The door handle of a switch turns this shaft 90 degrees, and it winds the spring mechanism. z is from the mounting plate.

- Bearings: 8.7 mm bore at z = 2 to 5; 12.4 mm at z = 43 to 48.
- Actuator: it rides on the shaft with a 9 mm bore. At z = 9 to 19, two opposite pockets, out to 11.5 mm across, give 5 mm wide dogs 36 degrees of play. At OFF and at ON, the middle of the pockets stands 45 degrees from the line through the balls. From z = 19 to 24 its bore is 11.7 mm.
- Handle: a 6 mm square steel shaft enters from the front, normally to z = 56. The door's position varies by 2 mm each way.
- Torque: up to 9.3 N m when contacts are welded.
- Two 8 mm balls at z = 52, opposite each other, press inwards with 55 to 90 N. They must bring the handle home at both ends.
- A lid with an 18.9 mm hole holds the shaft back from z = 58.5. The door can pull it with 150 N.
- A stop strikes it sideways at z = 37.5 to 42, with about 3 kN (estimate).
- 20,000 a year.

Cam, dogs, journals and socket follow each other along one axis, so the shaft is die-cast in zinc along that axis. Only the socket and the thread for its set screw are cut afterwards.

- **Socket:** a cast one would taper and let the square shaft rock. It is broached parallel to 6.1 mm. Its floor is at z = 52, so the shaft can go 4 mm deeper to suit the door. An M4 screw in a lug on the nose clamps it.
- **Cam:** four notches stand 90 degrees apart, so both balls drop in at OFF and at ON. Being opposite, they don't push the shaft sideways.
- **Flange:** 22 mm across, it is wider than the lid's hole and takes the door's pull.
- **Dogs:** they are 5 mm wide and 11.2 mm across. Between them the 8.8 mm core has a 4.6 mm bore; 9.3 N m gives at most 75 MPa there.
- **Journal:** about 12 mm across where the stop strikes, close to the front bearing, with a 5 mm bore that leaves a wall of about 3.4 mm. Its endurance is to be tested.

CAD program (build123d, mm):

```python
"""Control shaft. Its socket is broached parallel for a 6 mm square shaft, which can be set 4 deeper."""

from functools import cache
from math import cos, radians, sin
from build123d import *

DRAFT = 0.6
WALL = 2
PLAY = 0.2
AXIS = 30.5                     # z where the front core ends; the rear core ends 3 behind it
ACTUATOR_TURN = 90
DECK = 48
SHAFT_NOSE = 76
CONTROL_R = 6
DRIVE_R = 4.4
DOG_R = 5.6
DOG_W = 5
DOG_Z = (9, 19)
DETENT_R = 11
DETENT_BALL = 8
DETENT_Y = 11.3
DETENT_FLANK = 30
CAM_TOP = 56.4
CAM_FLANGE = 1.8
SQUARE = 6
SOCKET = 6.1
SOCKET_FLOOR = 52
SET_SCREW_Z = 70
SET_LUG = 9


def level(z):
    return Plane.XY.offset(z)


def polar(r, angle, aside=0):
    """The point r along a ray and aside to its left."""
    return r * cos(radians(angle)) - aside * sin(radians(angle)), r * sin(radians(angle)) + aside * cos(radians(angle))


def outline(points, mode=Mode.ADD):
    """Sketches a face through corners (x, y) or (x, y, radius)."""
    face = Face(Wire.make_polygon([p[:2] for p in points]))
    for x, y, r in (p for p in points if len(p) == 3):
        face = face.fillet_2d(r, face.vertices().sort_by_distance((x, y))[:1])
    add(face, mode=mode)


def span(x0, x1, y0, y1, mode=Mode.ADD):
    outline([(x0, y0), (x1, y0), (x1, y1), (x0, y1)], mode)


def drafted(sketch, amount, mode=Mode.ADD, angle=DRAFT, both=False, rounding=0):
    """Extrudes a sketch so that it narrows away from its plane, with true planes and cones, and rounds the far end."""
    plane, faces, solids = sketch.workplanes[0], sketch.sketch.faces(), []
    extrude(amount=amount, mode=Mode.PRIVATE)
    for length in (amount, -amount)[:1 + both]:
        way = Plane(plane.origin, z_dir=plane.z_dir * length)
        for face in faces:
            solid = Solid.extrude(face, plane.z_dir * length)
            solid = solid.draft([f for f in solid.faces() if abs(f.normal_at().dot(plane.z_dir)) < 0.5], way, angle)
            solids.append(solid.fillet(rounding, solid.faces().sort_by(Axis(way.origin, way.z_dir))[-1].edges()) if rounding else solid)
    add(solids, mode=mode)


@cache
def control_casting():
    shoulder, end = DOG_Z[1] + 0.3, WALL + 0.3
    notch = DETENT_Y - DETENT_BALL / 2 / cos(radians(DETENT_FLANK)) + 0.05
    with BuildPart() as p:
        with BuildSketch(level(CAM_TOP)) as s:
            Circle(DETENT_R - PLAY)
            with PolarLocations(notch, 4):
                outline([(0, 0), polar(8, DETENT_FLANK - 90), (8, 0), polar(8, 90 - DETENT_FLANK)], Mode.SUBTRACT)
            with PolarLocations(7.6, 4, 45):
                Circle(1.2, mode=Mode.SUBTRACT)
        drafted(s, DECK + 0.05 - CAM_TOP)
        with BuildSketch(level(DECK + 0.05)) as s:
            Circle(CONTROL_R)
        drafted(s, shoulder - DECK - 0.05)
        with BuildSketch(level(shoulder)) as s:
            Circle(DOG_R)
            Rectangle(DOG_W, 14, rotation=ACTUATOR_TURN / 2, mode=Mode.INTERSECT)
        drafted(s, DOG_Z[0] - DOG_Z[1])
        with BuildSketch(level(shoulder)) as s:
            Circle(DRIVE_R)
        drafted(s, end - shoulder, rounding=0.5)
        with BuildSketch(level(CAM_TOP)) as s:
            Circle(DETENT_R)
        drafted(s, CAM_FLANGE)
        with BuildSketch(level(CAM_TOP + CAM_FLANGE)) as s:  # nose, with a lug for the set screw
            span(-3.8, 3.8, 0, SET_LUG + 1)
            Circle(SET_LUG, mode=Mode.INTERSECT)
            Circle(6.5)
        drafted(s, SHAFT_NOSE - CAM_TOP - CAM_FLANGE)
        with BuildSketch(level(SHAFT_NOSE)) as s:  # cores
            Rectangle(SQUARE - 0.1, SQUARE - 0.1)
        drafted(s, SOCKET_FLOOR - SHAFT_NOSE, Mode.SUBTRACT)
        with BuildSketch(level(SOCKET_FLOOR)) as s:
            Circle(2.6)
        drafted(s, AXIS - SOCKET_FLOOR, Mode.SUBTRACT)
        with BuildSketch(level(end)) as s:
            Circle(2.3)
        drafted(s, AXIS - 3 - end, Mode.SUBTRACT)
    return p.part


with BuildPart() as p:
    add(control_casting())
    with BuildSketch(level(SOCKET_FLOOR)):
        Rectangle(SOCKET, SOCKET)
    extrude(amount=SHAFT_NOSE - SOCKET_FLOOR, mode=Mode.SUBTRACT)
    with BuildSketch(Plane.XZ):  # tapped M4
        with Locations((0, SET_SCREW_Z)):
            Circle(2)
    extrude(amount=-SET_LUG, mode=Mode.SUBTRACT)

result = p.part
```
